One of two uprights that carry a soldering robot's bridge. Datum: middle of its foot, on the face against the base; x outward, y rearward, z up.

- Base, up to z 100: M5 nuts at y ±30, z 22 and 88; 4 mm pins at y ±34, z 55; 24 mm cable hole at z 55.
- Bridge end, y ±45, z 426 to 510: M4 threads at z 503 (y −18.5, 4, 14, 34) and z 433 (y −18.5, 34); 4 mm pins at (14, 433) and (4, 480); cable ducts at y 24.5, z 433 and 503.
- Bridge's front cover: M4 screws at x 18, z 450.5 and 485.5.
- Cap on top: M3 screws at x 12.5, y ±41.
- Two 2 kg shelves outside: M5 at y ±30, z 343 and 477.
- Sideways push at the bridge: 30 N, moving under 0.05 mm.
- Five cables, up to 7.5 mm thick, run hidden from base to bridge.
- 300 a year.

It has to be stiff, straight and hollow for cables, so it is a 6063 extrusion, 25 × 90 mm and 510 long, with one 16 × 76 mm chamber.

Sideways the section has about 91,000 mm⁴. With 326 mm free between base and bridge and both ends held, 30 N moves it 30 × 326³ / (12 × 70,000 × 91,000) = 0.014 mm.

The inner wall is 4 mm and the outer 5 mm. Screw heads pass through access holes in the outer wall and clamp only the inner one, so tightening can't crush the chamber. Dowel holes in that wall set the position. The 5 mm outer wall takes the shelves' M5 threads, and the 7 mm front wall the cover's M4.

A long slot near the foot lets the cables enter and turn upward; two more lead into the bridge's ducts. The lower of these two runs from z 426, level with the bridge's underside, to z 442. Started at z 414, it would give the cables more room to bend, but 12 mm of it would stay open under the bridge and show them. The top has two M3 threads for a cap. Ends and access holes are chamfered 0.3 mm, since hands meet them. Holes are drilled in a jig.

CAD program (build123d, mm):

```python
"""Left column. Outward is -x here, where the brief counts it as +x."""

import math
from build123d import *

def both(half, middle=0):
    return middle - half, middle + half


def grid(us, vs):
    return [(u, v) for u in us for v in vs]


PITCH = {2: 0.4, 2.5: 0.45, 3: 0.5, 4: 0.7, 5: 0.8, 6: 1, 8: 1.25, 12: 1.75}
CLEAR = {2: 2.4, 3: 3.4, 4: 4.5, 5: 5.5, 6: 6.6, 8: 9}
SPOT = {3: 6.1, 4: 7.6, 5: 9.5}
EDGE_BREAK = 0.3  # on the cut edges that a hand meets
LEFT, RIGHT = SIDES = (-1, 1)
BASE_Z = 568
BASE_W = 510
SLOT_ZS = (22, 88)
TRUNK_Z = 55
COLUMN_W, COLUMN_D, COLUMN_H, COLUMN_Y, COLUMN_WALL, COLUMN_SKIN, CAP_PORT = 25, 90, 510, 188, 4, 5, 41  # inner and outer wall
BEAM_HALF = 42
BEAM_LIP = 23
BEAM_Z, X_SEAT = BASE_Z + COLUMN_H - BEAM_HALF, COLUMN_Y - COLUMN_D / 2 + BEAM_LIP
BEAM_PORTS = grid([35], (-3.5, -26, -36, -56)) + grid([-35], (-3.5, -56))
FOOT_SCREWS = grid(both(30), SLOT_ZS)
BEAM_DOWELS, FOOT_DOWELS, GANTRY_DOWEL = [(-35, -36), (12, -26)], grid(both(34), [55]), (4, 12)  # the pins set the bridge square to the base
BEAM_SCREWS, TOP_DOWELS = ([(X_SEAT - w - COLUMN_Y, BEAM_Z - BASE_Z + v) for v, w in points] for points in (BEAM_PORTS, BEAM_DOWELS))
SHIELD_SCREW_U = 273
SHIELD_SCREW_V = 17.5
TRUNK_W = -46.5
TRUNK_SLOT = (35, 5.5)
STATION_ZS = (931, 797)
SHELF_SCREW_Z = 114
SHELF_SCREW_Y = 30
HOOK_Z = 946
HOOK_SCREW_Z = 38
ADD = Mode.ADD
CUT = Mode.SUBTRACT
DOWN = (Align.CENTER, Align.CENTER, Align.MAX)
FACING = {"+z": (0, 0, 0), "-z": (180, 0, 0), "+x": (0, 90, 0), "-x": (0, -90, 0), "+y": (-90, 0, 0), "-y": (90, 0, 0)}


def spots(facing, level, points):
    """Places on a face, each with its z out of the face; points give the other two coordinates in the order x, y, z."""
    k = "xyz".index(facing[1])
    return [Location((*p[:k], level, *p[k:]), FACING[facing]) for p in points]


def box(u0, u1, v0, v1, r=0):
    return [(u0, v0, r), (u1, v0, r), (u1, v1, r), (u0, v1, r)]


def handed(corners, side):
    return [(side * c[0], *c[1:]) for c in corners]


def rim(corners):
    """A closed line through corners (u, v) or (u, v, radius)."""
    points, turns = [Vector(*c[:2]) for c in corners], []
    for k, (p, c) in enumerate(zip(points, corners)):
        a, b = (points[k - 1] - p).normalized(), (points[(k + 1) % len(points)] - p).normalized()
        r, half = c[2] if len(c) > 2 else 0, math.radians(a.get_angle(b)) / 2
        turns.append((p + a * (r / math.tan(half)), p + (a + b).normalized() * (r / math.sin(half) - r), p + b * (r / math.tan(half))) if r else (p,))
    with BuildLine() as line:
        for last, turn in zip(turns[-1:] + turns, turns):
            if (turn[0] - last[-1]).length > 1e-6:
                Line(last[-1], turn[0])
            if len(turn) == 3:
                ThreePointArc(*turn)
    return line.wire()


def sketch(corners, voids=(), ports=()):
    """A section with its voids and its round ports (u, v, diameter)."""
    with BuildSketch() as section:
        add(Face(rim(corners)))
        if voids:
            add([Face(rim(void)) for void in voids], mode=CUT)
        for d in {port[2] for port in ports}:
            with Locations(*[port[:2] for port in ports if port[2] == d]):
                Circle(d / 2, mode=CUT)
    return section.sketch


def prism(axis, start, end, section, mode=ADD):
    """Extrudes a section, or a list of corners, along x, y or z."""
    low, high = sorted((start, end))
    plane = {"x": Plane.YZ.offset(low), "y": Plane.XZ.offset(-high), "z": Plane.XY.offset(low)}[axis]
    extrude(plane * (sketch(section) if isinstance(section, list) else section), high - low, dir=plane.z_dir, mode=mode)


def drill(places, d, depth, point=False):
    with Locations(*places):
        Cylinder(d / 2, depth, align=DOWN, mode=CUT)
        if point:
            with Locations((0, 0, -depth)):
                Cone(0, d / 2, 0.3 * d, align=DOWN, mode=CUT)


def tap(places, size, depth):
    """A blind tapped hole, drilled two pitches deeper than its thread."""
    drill(places, round(size - PITCH[size] + 0.01, 1), depth + 2 * PITCH[size], point=True)
    drill(places, size, depth)


def counterbore(places, size, sunk, depth):
    drill(places, CLEAR[size], depth)
    drill(places, SPOT[size], sunk)


def break_mouths(places, d):
    with Locations(*places):
        Cone(0, d / 2 + EDGE_BREAK, d / 2 + EDGE_BREAK, align=DOWN, mode=CUT)


def break_edges(part, axis, ends=(0, -1)):
    """Chamfers the outline of the first face along an axis, of the last, or of both."""
    faces = part.faces().sort_by(axis)
    chamfer([edge for end in ends for edge in faces[end].outer_wire().edges()], EDGE_BREAK)


def slot(u0, u1, v0, v1):
    return box(u0, u1, v0, v1, min(abs(u1 - u0), abs(v1 - v0)) / 2)


def column_section(side):
    """x = 0 is the face that lies on the base."""
    inner = [c for y in (24, -24) for c in ((0, y + 1.2), (1.2, y), (0, y - 1.2))]
    outer = [c for y in (-10, 10) for c in ((COLUMN_W, y - 0.8), (COLUMN_W - 0.6, y), (COLUMN_W, y + 0.8))]
    half = COLUMN_D / 2
    outline = [(0, -half, 0.5), (COLUMN_W, -half, 2), *outer, (COLUMN_W, half, 2), (0, half, 0.5), *inner]
    return sketch(handed(outline, side), [handed(box(COLUMN_WALL, COLUMN_W - COLUMN_SKIN, *both(half - 7), 0.5), side)])


side = LEFT

with BuildPart() as part:
    out, face = "+x" if side == RIGHT else "-x", side * COLUMN_W
    prism("z", 0, COLUMN_H, column_section(side))
    break_edges(part, Axis.Z)
    for screws, size in ((FOOT_SCREWS, 5), (BEAM_SCREWS, 4)):
        counterbore(spots(out, face, screws), size, COLUMN_SKIN, COLUMN_W)
        break_mouths(spots(out, face, screws), SPOT[size])
    drill(spots(out, side * COLUMN_WALL, FOOT_DOWELS + TOP_DOWELS), GANTRY_DOWEL[0], COLUMN_WALL)
    tap(spots("+z", COLUMN_H, grid([face / 2], both(CAP_PORT))), 3, 8)
    drill(spots("-y", -COLUMN_D / 2, grid([side * (SHIELD_SCREW_U - BASE_W / 2)], both(SHIELD_SCREW_V, BEAM_Z - BASE_Z))), 4, 8)
    if side == LEFT:
        drill(spots(out, face, grid(both(SHELF_SCREW_Y), [z + SHELF_SCREW_Z - BASE_Z for z in STATION_ZS])), 5, COLUMN_SKIN)
        prism("x", -COLUMN_WALL, 0, slot(-12, 12, TRUNK_Z - 12, TRUNK_Z + 30), CUT)  # ways for the cables: from the base, and into the bridge's two ducts
        prism("x", -COLUMN_WALL, 0, box(*both(TRUNK_SLOT[1], X_SEAT - TRUNK_W - COLUMN_Y), COLUMN_H - 34, COLUMN_H - 3, 4.2), CUT)
        prism("x", -COLUMN_WALL, 0, box(*both(TRUNK_SLOT[1], X_SEAT - TRUNK_W - COLUMN_Y), COLUMN_H - 2 * BEAM_HALF, COLUMN_H - 68, 4.2), CUT)  # from the bridge's underside up, so that no cable shows
    else:
        drill(spots(out, face, [(0, HOOK_Z + HOOK_SCREW_Z - BASE_Z)]), 5, COLUMN_SKIN)

result = part.part
```
